Please design the base that carries a turning cable ring on an EN 60715 TH35-7.5 rail (35 ±0.3 mm wide, flanges 1.0 mm thick, hat 27 mm wide, screw heads up to 5 mm high inside).

Datum: the underside of the ring's foot, on the pivot axis, which crosses the rail's centreline. The rail's outer face lies 8.15 mm below. The ring's post is 14 mm in diameter, with 0.75° of taper. Two snap barbs, 0.7 mm proud, have their shoulders 7.15 mm down and end at 8.75 mm. The foot is an octagon, 41.6 mm across flats, with eight 90° conical notches, 2.3 mm wide, at 13.5 mm radius toward its corners. The ring must rest in these, hold 0.1 N m and turn below 0.5 N m.

Loads: 50 N away from the rail; 10 N of cords, up to 76.5 mm up, in any sideways direction, without sliding. Mounting takes 40 N at most and release 15 N, by hand from the front. Room: 50 mm along the rail, 55 mm across. -10 to 60 °C, UL 94 V-0, non-conducting. 50,000 a year.

Hooks, latch and springs can all be one moulding, so I choose flame-retardant polycarbonate in a two-plate mould without slides. Windows in the 1.6 mm deck let the steel reach the hook lips.

Two fixed hooks take one flange, with lips reaching 2.1 mm under it. The seat is 35.5 mm wide, for the widest rail. The throat is 1.15 mm high, and two leaves, bent 0.35 mm by the flange, take up the slack and grip against sliding.

A latch hanging straight from the deck would be only 8 mm long and strain over 2%. Mine starts further in, runs level, then bends down to its catch. A tab lifts it, and a rib on the tab stops against the ring's foot.

The sleeve ends 7.15 mm below the datum, where the barbs catch. Two tongues cut free in the deck carry 45° bumps, which the notches press down 0.4 mm at rest, so the ring has no turning slack. The tongues are 1.8 mm thick at the root and 1.1 mm at the tip. A bump leaving its notch presses its tongue down 1 mm, with about 8 N, and with a friction of 0.3 on the 45° flanks the two take up to 2 × 8 N × 1.86 × 13.5 mm = 0.4 N m, where 0.5 N m is allowed. Even without friction they hold 2 × 8 N × 13.5 mm = 0.2 N m. Tongues of 2.4 mm and 1.5 mm would press with about 19 N, and the ring would turn too hard, at up to 0.95 N m.

The permanent cord load is the weak point: the frame beside the hooks will creep.

CAD program (build123d, mm):

```python
"""Base. Z = 0 is the foot of the hooks, 11.65 mm below the brief's datum; Z points away from the rail, which runs along X."""

from math import cos, radians, sin, tan
from build123d import *

DRAFT = 0.75                                # on walls, ribs and bores
SHUT_DRAFT = 3                              # in the openings through which the mould's halves shut on each other
LEAN, SHUT_LEAN = tan(radians(DRAFT)), tan(radians(SHUT_DRAFT))
EDGE = 0.5                                  # radius on the edges that hands and cables touch
STANDING = (Align.CENTER, Align.CENTER, Align.MIN)
RAIL_W, RAIL_T = 35, 1
SEAT = 3.5
THROAT, TOE_Y = RAIL_W / 2 + 0.15, RAIL_W / 2 + 0.35    # hooks and toes stand this far from the middle
LIP_TOP = SEAT - RAIL_T - 0.15
DECK_X, DECK_Y, DECK_T, DECK_R = 43, 44, 1.6, 4.5
DECK_TOP, DECK_EDGE = 11.5, 0.8
UNDER = DECK_TOP - DECK_T
RIB, SLOT = 1.5, 1                          # walls; the slot round each spring
FRONT_Y, CROSS_Y = -7.9, 10                 # rear faces of the two cross walls
SKIRT_R = 3.5                               # round front end of the side walls
IN_WALL = CROSS_Y - RIB / 2
WINDOW_X, WINDOW_Y = (1, 16.7), (-THROAT - (DECK_TOP - LIP_TOP) * SHUT_LEAN, FRONT_Y - 1.3)
WINDOW_R = (0.6, 2.4)                       # their outer front corner in the deck, and under it
FRAME_X, FRAME_Z = 18.6, 7.2                # the frame round the windows, and its underside
HOOK_X, HOOK_Y = (7, 14), (-21.6, -19.6)    # hook ribs; their front edge at the deck and at the foot
LIP, LIP_R, LIP_UNDER = 2.1, 0.3, 0.6       # reach of the lips under the flange; their root's radius and their underside
LIP_SLOPE = tan(radians(11))                # lets the tilted base slide freely onto the flange
SPINE_T, SPINE_Y = 2, -21                   # middle rib
LEG_Y, TOE_Z = 20.9, 1.2                    # rear legs and their toes
GRIP = 0.35                                 # the flange bends the grip leaves this far
LEAF_X, LEAF_T = 15.2, (3.7, 3.5, 1.4)      # their reach; their thickness at root, middle and tip
LEAF_Y = (-16.6, -15.2, -12.4, -10.7)       # front edge at the root and along the lips; rear edge at the tip and at the root
PAD_W, PAD_Y, PAD_Z = 1.6, -14.2, LIP_TOP + RAIL_T - GRIP   # the ridge under each tip
LATCH_W, LATCH_TOP, LATCH_R = 17, 10.9, 1.7
LATCH_T = (1.2, 1.05, 1.4)                  # its straps at the root, the bend and the catch
LATCH_Y = RAIL_W / 2 - 0.1                  # they press on the rail's edge
LATCH_ROOT, LATCH_BACK = CROSS_Y + 0.3, LATCH_Y + LATCH_T[2]
CATCH, CATCH_W = 0.9, 4
EYE_R = 0.6                                 # radius at the foot of each strap, beside the catch
CATCH_NOSE, CATCH_TOP = 1.5, 1.9            # the catch rises as it swings out, and still passes under the flange
RAMP = tan(radians(40))                     # lead-in
TAB_W, TAB_T = 14.4, 2                      # release tab
TAB_Y, TAB_Z = (22.4, 26), 8.5              # its ledge, with a fingertip's room over the panel behind the rail
BLADE_W, BLADE_T = 4.5, 1.2                 # slot in it for a screwdriver
STOP_W = 2                                  # rib on it that reaches in under the ring's foot
POST_D = 14
PLAY = 0.25
SLEEVE_R, SLEEVE_Z, TIE_X = 8.6, 4.5, 4.8   # the sleeve ends high, so that the barbs clear the rail's screws
LIFT = 0.15                                 # room between foot and deck, so that the barbs snap home
STEPS, DETENT_R = 8, 13.5
BUMP_D, BUMP_H = 3.4, 1.15
TONGUE_X, TONGUE_W = 13.4, 7.4
TONGUE_T = (1.8, 1.1)                       # at root and tip
BUMP_X, BUMP_Y = DETENT_R * cos(radians(180 / STEPS)), -DETENT_R * sin(radians(180 / STEPS))
TONGUE_ROOT, TONGUE_TIP = CROSS_Y - RIB - 0.5, FRONT_Y + SLOT
RING_Z = DECK_TOP + LIFT
POST_L = RING_Z - SLEEVE_Z                  # from the foot to the barbs' shoulders
HOOK_BACK = [(LIP - THROAT, LIP_UNDER + 0.5, 0), (LIP - THROAT, UNDER, 0)]
HOOK_RIB = [(HOOK_Y[0], UNDER, 0), (HOOK_Y[1], 0, 1.8), (1 - THROAT, 0, 0), *HOOK_BACK]
HOOK_WALL = [(HOOK_Y[1], UNDER, 0), (HOOK_Y[1] + (UNDER - LIP_TOP) * LEAN, LIP_TOP, 1.5), (-THROAT - 0.3, LIP_UNDER, 1.5),
             (LIP - THROAT - 0.7, LIP_UNDER, 0), *HOOK_BACK]
OVER_LIP = [(WINDOW_Y[0], DECK_TOP, 0), (-THROAT, LIP_TOP, LIP_R), (LIP - THROAT, LIP_TOP - LIP * LIP_SLOPE, 0),
            (LEAF_Y[1] - 0.1, SEAT, 0), (LEAF_Y[1], DECK_TOP, 0)]
FRAME_FRONT = [(0, UNDER, 0), (0, FRAME_Z, 0), (HOOK_X[0], FRAME_Z, 0), (HOOK_X[1], SEAT + 1, 0), (WINDOW_X[1], FRAME_Z, 2),
               (DECK_X / 2, FRAME_Z, 0), (DECK_X / 2, UNDER, 0)]
SPINE = [(-THROAT, UNDER, 0), (SPINE_Y, UNDER, 0), (SPINE_Y + 0.3, SEAT, 2), (-THROAT, SEAT, 0)]
LEAF_FRONT = [(WINDOW_X[0], SEAT, 0), (LEAF_X + 1, SEAT, 0), (LEAF_X, SEAT + LEAF_T[2], 0), (HOOK_X[0], SEAT + LEAF_T[1], 0),
              (WINDOW_X[0] + 0.4, SEAT + LEAF_T[0], 0.8), (WINDOW_X[0], SEAT + LEAF_T[0] + 2, 0)]
LEAF_PLAN = [(0, LEAF_Y[0], 0), (HOOK_X[0] - 4.5, LEAF_Y[0], 0), (HOOK_X[0] - 1.5, LEAF_Y[1], 6), (LEAF_X, LEAF_Y[1], 0),
             (LEAF_X, LEAF_Y[2], 0), (HOOK_X[0], LEAF_Y[3], 0), (WINDOW_X[0] + 0.3, LEAF_Y[3], 1),
             (WINDOW_X[0] + 0.3, WINDOW_Y[1], 0), (0, WINDOW_Y[1], 0)]
PAD = [(LEAF_Y[1] + 0.2, SEAT, 0), (PAD_Y - 0.2, PAD_Z, 0), (PAD_Y + 0.2, PAD_Z, 0), (LEAF_Y[2] - 0.2, SEAT, 0)]
TONGUE = [(IN_WALL, DECK_TOP, 0), (TONGUE_TIP, DECK_TOP, 0), (TONGUE_TIP, DECK_TOP - TONGUE_T[1], 0),
          (CROSS_Y - RIB, DECK_TOP - TONGUE_T[0], 1), (IN_WALL, DECK_TOP - TONGUE_T[0] - 2, 0)]
LEG = [(IN_WALL, UNDER, 0), (IN_WALL, SEAT, 0), (TOE_Y, SEAT, 0), (TOE_Y + 0.1, TOE_Z, 1.2), (LEG_Y - 0.3, TOE_Z, 1.2), (LEG_Y, UNDER, 0)]
RAMP_Z, BEND_Y = CATCH_NOSE - CATCH / RAMP, LATCH_Y - (LATCH_TOP - LATCH_T[1]) * SHUT_LEAN
LATCH_UNDER = [(IN_WALL, LATCH_TOP - LATCH_T[0] - 1.5, 0), (LATCH_ROOT, LATCH_TOP - LATCH_T[0], 1.2), (BEND_Y, LATCH_TOP - LATCH_T[1], LATCH_R),
               (LATCH_Y, RAMP_Z, 0), (LATCH_BACK - 0.2, 0, 0), (TAB_Y[0] - 0.5, 0, 2.4), (TAB_Y[0], TAB_Z, 0.6), (TAB_Y[1], TAB_Z, 0)]
LATCH_OVER = [(TAB_Y[1] - 0.1, TAB_Z + TAB_T, 0.8), (TAB_Y[0] - TAB_T, TAB_Z + TAB_T, 1.5),
              (TAB_Y[0] - TAB_T - 0.2, CATCH_TOP, 0.7), (LATCH_BACK, CATCH_TOP, 0.7),
              (BEND_Y + LATCH_T[1] - 0.1, LATCH_TOP, LATCH_R + LATCH_T[1]), (LATCH_ROOT + 0.3, LATCH_TOP, 2), (IN_WALL, DECK_TOP, 0)]
LATCH_PLAN = [(HOOK_X[1], 0, 0), (HOOK_X[1], LATCH_ROOT, 0), (LATCH_W / 2, LATCH_ROOT, 1), (LATCH_W / 2, LATCH_BACK, 0),
              (TAB_W / 2, TAB_Y[0] - TAB_T - 0.3, 0), (TAB_W / 2, TAB_Y[1] + 0.1, 3.5)]
CATCH_SIDE = [(LATCH_Y, RAMP_Z, 0), (LATCH_Y + 0.5, CATCH_TOP, 0), (LATCH_Y - CATCH, CATCH_TOP, 0), (LATCH_Y - CATCH, CATCH_NOSE, 0)]
STOP_SIDE = [(LATCH_BACK, CATCH_TOP, 0), (TAB_Y[0] - 1, CATCH_TOP, 0), (TAB_Y[0], TAB_Z + TAB_T, 0), (LATCH_BACK + 0.3, TAB_Z + TAB_T, EDGE)]


def outline(corners):
    """A face through the corners, each rounded to its radius."""
    with BuildSketch() as sketch:
        with BuildLine():
            Polyline([corner[:2] for corner in corners], close=True)
        make_face()
        for u, v, radius in corners:
            if radius:
                fillet(sketch.vertices().sort_by_distance((u, v, 0))[0], radius)
    return sketch.sketch


def drafted(corners, plane, depth, angle=DRAFT):
    """That outline, drawn on the plane and extruded, narrowing by the draft angle as it goes."""
    with BuildPart() as body:
        with BuildSketch(plane):
            add(outline(corners))
        extrude(amount=depth, dir=plane.z_dir)
        draft(body.faces() - body.faces().filter_by(plane), plane, angle if depth > 0 else -angle)
    return body.part


def square(u0, u1, v0, v1):
    return [(u0, v0, 0), (u1, v0, 0), (u1, v1, 0), (u0, v1, 0)]


def symmetric(half):
    """The corners of a right-hand half outline, and their mirror images."""
    return half + [(-u, v, radius) for u, v, radius in reversed(half)]


def prism(x0, x1, y0, y1, z0=UNDER, z1=SEAT, angle=DRAFT):
    """A block that has these sizes at z0 and narrows by the draft toward z1."""
    return drafted(square(x0, x1, y0, y1), Plane.XY.offset(z0), z1 - z0, angle)


def rib(x, thick, corners, z0=UNDER, z1=-1, angle=DRAFT):
    """A rib across the rail with that side outline, drafted from z0 toward z1."""
    with BuildPart() as blade:
        with BuildSketch(Plane.YZ.offset(x)):
            add(outline(corners))
        extrude(amount=thick, both=True)
        add(prism(x - thick / 2, x + thick / 2, -DECK_Y, DECK_Y, z0, z1, angle), mode=Mode.INTERSECT)
    return blade.part


def shaped(front, plan, z0, z1):
    """A body with that outline from the front, and that plan at z0, drafted toward z1."""
    with BuildPart() as body:
        with BuildSketch(Plane.XZ):
            add(outline(front))
        extrude(amount=DECK_Y)
        add(drafted(plan, Plane.XY.offset(z0), z1 - z0), mode=Mode.INTERSECT)
    return body.part


def window():
    """The room over the right-hand leaf and lip."""
    (x0, x1), (y0, y1) = WINDOW_X, WINDOW_Y
    mouth, shaft = (drafted([(x0, y0, 0), (x1, y0, radius), (x1, y1, 0), (x0, y1, 0)], Plane.XY.offset(DECK_TOP), z - DECK_TOP, SHUT_DRAFT)
                    for radius, z in zip(WINDOW_R, (UNDER, 0)))
    over_lip = rib(HOOK_X[1], 2 * (HOOK_X[1] - HOOK_X[0] + RIB), OVER_LIP, DECK_TOP, 0, SHUT_DRAFT)
    return mouth + shaft.split(Plane.XY.offset(SEAT)) + (shaft & over_lip)


def notch():
    """The room for the latch and its tab."""
    gap = SLOT + (DECK_TOP - RAMP_Z) * SHUT_LEAN
    half = [(LATCH_W / 2 + gap, LATCH_ROOT, 0), (LATCH_W / 2 + gap, LATCH_BACK + 1, 1.5),
            (TAB_W / 2 + gap, DECK_Y / 2 - 1, 1), (TAB_W / 2 + gap, TAB_Y[1] + gap, 0)]
    return drafted(symmetric(half), Plane.XY.offset(DECK_TOP), -DECK_TOP - SLOT, SHUT_DRAFT)


def eye():
    """The pointed opening between the latch's straps, down onto the catch."""
    x = CATCH_W / 2 + EYE_R + (DECK_TOP - RAMP_Z) * SHUT_LEAN
    corners = [(0, CROSS_Y, 1), *symmetric([(x, BEND_Y - 1, 4), (x, LATCH_BACK + 1.4, 0)])]
    return drafted(corners, Plane.XY.offset(DECK_TOP), CATCH_TOP - DECK_TOP, SHUT_DRAFT)


def tongue_room():
    """The opening in the deck in which the right-hand detent tongue lies."""
    return prism(TONGUE_X - TONGUE_W / 2 - SLOT, TONGUE_X + TONGUE_W / 2 + SLOT, FRONT_Y, TONGUE_ROOT, UNDER, DECK_TOP)


def bore():
    """The room for the post, with its lead-in."""
    r = (POST_D + PLAY) / 2
    with BuildPart() as room:
        with BuildSketch(Plane.XZ):
            add(outline([(0, SLEEVE_Z, 0), (r - POST_L * LEAN, SLEEVE_Z, 0), (r, DECK_TOP - 0.8, 0), (r + EDGE, DECK_TOP, 0), (0, DECK_TOP, 0)]))
        revolve(axis=Axis.Z)
    return room.part


def both(part):
    """That feature and its mirror image on the left."""
    return [part, part.mirror(Plane.YZ)]


with BuildPart() as hook:
    # Fixed hook for the TH35 flange: a lipped wall between two ribs
    blade = rib(0, RIB, HOOK_RIB)
    rims = [edge for edge in blade.edges() if edge.bounding_box().size.X < RIB / 2 and edge.center().Z < UNDER - 1]
    with Locations([(x, 0) for x in HOOK_X]):
        add(blade.fillet(0.4, [edge for edge in rims if edge.center().Y < 0.5 - THROAT]))
    add(rib(sum(HOOK_X) / 2, HOOK_X[1] - HOOK_X[0], HOOK_WALL))
    # The frame round the window carries it
    add(shaped(FRAME_FRONT, symmetric([(FRAME_X, HOOK_Y[1], 2.5), (FRAME_X, FRONT_Y - EDGE, 0)]), UNDER, SEAT))

with BuildPart() as leaf:
    # Grip spring: a tapered leaf on the middle rib, with a ridge that bears on the TH35 flange
    add(shaped(LEAF_FRONT, LEAF_PLAN, SEAT, UNDER))
    add(rib(LEAF_X - PAD_W / 2 - 0.1, PAD_W, PAD, SEAT))

with BuildPart() as tongue:
    # Detent spring: a tapered tongue with a bump
    add(rib(TONGUE_X, TONGUE_W, TONGUE, DECK_TOP))
    with Locations((BUMP_X, BUMP_Y, DECK_TOP)):
        Cone(BUMP_D / 2, BUMP_D / 2 - BUMP_H, BUMP_H, align=STANDING)

with BuildPart() as latch:
    # Two straps that carry the catch for the TH35 flange, and the curled release tab with its stop rib
    add(rib(0, 2 * LATCH_W, LATCH_UNDER + LATCH_OVER, 0, DECK_TOP))
    add(drafted(symmetric(LATCH_PLAN), Plane.XY, DECK_TOP), mode=Mode.INTERSECT)
    room = eye()
    add(room.fillet(EYE_R, room.edges().group_by(Axis.Z)[0].filter_by(Axis.Y)), mode=Mode.SUBTRACT)
    add(rib(0, CATCH_W, CATCH_SIDE, 0, SEAT))
    add(rib(0, STOP_W, STOP_SIDE, CATCH_TOP, DECK_TOP))
    add(prism(-BLADE_W / 2, BLADE_W / 2, TAB_Y[0] + 0.7, TAB_Y[0] + 0.7 + BLADE_T, TAB_Z + TAB_T, TAB_Z), mode=Mode.SUBTRACT)

with BuildPart() as base:
    # Deck
    with BuildSketch(Plane.XY.offset(UNDER)):
        RectangleRounded(DECK_X, DECK_Y, DECK_R)
    extrude(amount=DECK_T)
    fillet(base.edges().group_by(Axis.Z)[-1], DECK_EDGE)

    # Side walls, which bear on the rail's front flange under load, and the middle rib; two cross walls
    outer, inner, end = DECK_X / 2, DECK_X / 2 - RIB, DECK_R - DECK_Y / 2
    walls = [(outer, end, 0), (outer, CROSS_Y, 1), (-outer, CROSS_Y, 1), (-outer, end, 0),
             (-inner, end, 0), (-inner, CROSS_Y - RIB, 0), (inner, CROSS_Y - RIB, 0), (inner, end, 0)]
    add(drafted(walls, Plane.XY.offset(UNDER), SEAT - UNDER))
    fillet(base.edges().group_by(Axis.Z)[0].group_by(Axis.Y)[0], SKIRT_R)
    add(prism(-inner - RIB / 2, inner + RIB / 2, WINDOW_Y[1] - 0.6, FRONT_Y))
    add([rib(0, SPINE_T, SPINE), prism(-WINDOW_X[0] - 0.6, WINDOW_X[0] + 0.6, WINDOW_Y[0] - 0.6, WINDOW_Y[1])])

    # Sleeve for the post, tied to both cross walls
    with Locations((0, 0, SLEEVE_Z)):
        Cone(SLEEVE_R - (UNDER - SLEEVE_Z) * LEAN, SLEEVE_R, UNDER - SLEEVE_Z, align=STANDING)
    add(prism(-TIE_X, TIE_X, FRONT_Y - EDGE, IN_WALL, z1=SLEEVE_Z))
    add(bore(), mode=Mode.SUBTRACT)

    # A hook and a leaf under each window
    add(both(hook.part))
    add(both(window()), mode=Mode.SUBTRACT)
    add(both(leaf.part))

    # Detent tongues, cut free in the deck
    add(both(tongue_room()), mode=Mode.SUBTRACT)
    add(both(tongue.part))

    # Legs over the rear flange, whose toes locate the rail's edge, and the latch between them
    add(both(rib(HOOK_X[1], RIB, LEG)))
    add(notch(), mode=Mode.SUBTRACT)
    add(latch.part)

result = base.part
```
